The idler axle of a tracked robot turns in this housing, which slides along the side wall to tighten the track. Datum: the axle's axis at the wall's outer face.

- Wall: a slot on the axle line (mouth 6.5 mm, lips 3 mm) with M6 nuts, and an opening 20 mm high and 40 long, from 18 mm outward of the axis to 22 inward.
- Travel: 8 mm outward, 12 inward, then locked.
- Two M5 screws, parallel to the wall, 26 mm above and below the axis and 6 from the wall. They come from the outward side; their tips stay 9.5 mm short of the axis's normal place.
- Bearing 20 × 42 × 16, its inner side 5.5 mm from the wall, seals up to 36 mm across, kept by a DIN 472 circlip. The shaft stays 20 mm thick, with a DIN 471 circlip against the bearing, down to 2.6 mm from the wall; from there a 15 mm end passes inward.
- Load: 740 N upward, 52 mm from the wall.
- The pulley in front leaves 32 mm of depth within 140 mm diameter, 22 mm beyond.
- 20 a year, for dusty ground.

The housing must guide, clamp and carry an overhung bearing. It is milled from 6061-T6 plate, and the seat is bored.

A 19.8 mm spigot runs in the wall's opening and sets the ends of travel. Two ribs, 6.1 mm wide, run in the slot and keep the housing from turning. M6 bolts 38 mm either side of the axis lock it. The load tilts it with 740 × 52 = 38.5 N m. Over the flange's 35 mm radius, that adds 550 N to each bolt.

The bearing seat is bored to 41.98 mm for a press fit, in a boss 52 mm across and 27 high, which keeps within the 32 mm that the pulley leaves. A 36 mm recess, down to 2 mm from the wall, keeps the seal, the shaft's circlip and its 20 mm part off the floor, and a 17 mm bore passes the shaft's end.

Flat lugs on the outward side take the M5 screws in threads 30 mm deep. With the housing fully inward, 8.5 mm of thread still holds. Fully outward, the screws reach 28.5 mm and do not bottom.

The model, in CadQuery:

```python
"""Sliding hub. Origin on the axle's axis at the wall's outer face; +z points away from the wall, y is upright, and -x is the outward side."""

import math
import cadquery as cq

SIDES = (1, -1)  # the two sides of the axis, above and below
CLEAR = {3: 3.4, 4: 4.5, 5: 5.5, 6: 6.6, 10: 10.5}
LEAD_IN = 0.5
TONGUE = 6.1  # whatever runs in a slot's mouth
BEARING_OD = 42
BEARING_W = 16
BEARING_SEAL_D = 36
BEARING_SEAT_D = BEARING_OD - 0.02
HUB_FLANGE_D, HUB_FLANGE_T, HUB_BOSS_D, HUB_H = 70, 11, 52, 27
HUB_BOLT_X, HUB_EAR_W, HUB_BLEND = 38, 16, 4.5
HUB_FLOOR, HUB_SEAT_Z, HUB_BORE = 2, 5.5, 17
HUB_SPIGOT_D, HUB_RIB_H, HUB_RIB_X, HUB_RIB_L = 19.8, 2.5, 25, 15
HUB_LUG_X, HUB_LUG_H, HUB_LUG_R = 30, 65, 2
HUB_THREAD = 30
BORE_GROOVE_D = 44.5
BORE_GROOVE_W = 1.85
TENSION_SCREW_Z = 26
TENSION_SCREW_Y = 6


def oval(middle_d, ear_d, ear_x):
    """A round middle joined to two round ears by tangents."""
    big, small = middle_d / 2, ear_d / 2
    slant = math.acos((big - small) / ear_x)
    high, low = (big * math.cos(slant), big * math.sin(slant)), (ear_x + small * math.cos(slant), small * math.sin(slant))
    return (
        cq.Workplane("XY")
        .moveTo(low[0], -low[1])
        .threePointArc((ear_x + small, 0), low)
        .lineTo(*high)
        .threePointArc((0, big), (-high[0], high[1]))
        .lineTo(-low[0], low[1])
        .threePointArc((-ear_x - small, 0), (-low[0], -low[1]))
        .lineTo(-high[0], -high[1])
        .threePointArc((0, -big), (high[0], -high[1]))
        .close()
    )


def hub_flange(lugs):
    flange = oval(HUB_FLANGE_D, HUB_EAR_W, HUB_BOLT_X).extrude(HUB_FLANGE_T)
    if lugs:  # flat faces for the tension screws
        flange = flange.union(
            cq.Workplane("XY")
            .center(-HUB_LUG_X / 2, 0)
            .rect(HUB_LUG_X, HUB_LUG_H)
            .extrude(HUB_FLANGE_T)
        )
        flange = (
            flange.edges("|Z")
            .filter(lambda e: e.Center().x < 0 and math.hypot(e.Center().x, e.Center().y) < HUB_BOLT_X)
            .fillet(HUB_BLEND)
        )
        flange = (
            flange.edges("|Z")
            .filter(lambda e: math.dist((e.Center().x, abs(e.Center().y)), (-HUB_LUG_X, HUB_LUG_H / 2)) < 0.01)
            .fillet(HUB_LUG_R)
        )
    return flange


def hub_guide():
    """The spigot that sits in the shaft opening, and two ribs that run in the outer slot."""
    return (
        cq.Workplane("XY")
        .circle(HUB_SPIGOT_D / 2)
        .pushPoints([(s * HUB_RIB_X, 0) for s in SIDES])
        .slot2D(HUB_RIB_L, TONGUE)
        .extrude(-HUB_RIB_H)
    )


def cylinder(d, h, z=0):
    return cq.Workplane("XY", origin=(0, 0, z)).circle(d / 2).extrude(h)


lugs = True

body = (
    hub_flange(lugs)
    .union(cylinder(HUB_BOSS_D, HUB_H))
    .union(hub_guide())
    .cut(cylinder(BEARING_SEAT_D, HUB_H, HUB_SEAT_Z))
    .faces(">Z")
    .edges()
    .chamfer(LEAD_IN)
    .cut(cylinder(BORE_GROOVE_D, BORE_GROOVE_W, HUB_SEAT_Z + BEARING_W))
    .cut(cylinder(BEARING_SEAL_D, HUB_SEAT_Z, HUB_FLOOR))
)
body = (
    body.faces(">Z")
    .workplane(origin=(0, 0, 0))
    .hole(HUB_BORE)
    .pushPoints([(s * HUB_BOLT_X, 0) for s in SIDES])
    .hole(CLEAR[6])
)
if lugs:
    body = body.cut(
        cq.Workplane("YZ", origin=(-HUB_LUG_X, 0, TENSION_SCREW_Y))
        .pushPoints([(s * TENSION_SCREW_Z, 0) for s in SIDES])
        .circle(5 / 2)
        .extrude(HUB_THREAD)
    )

result = body
```
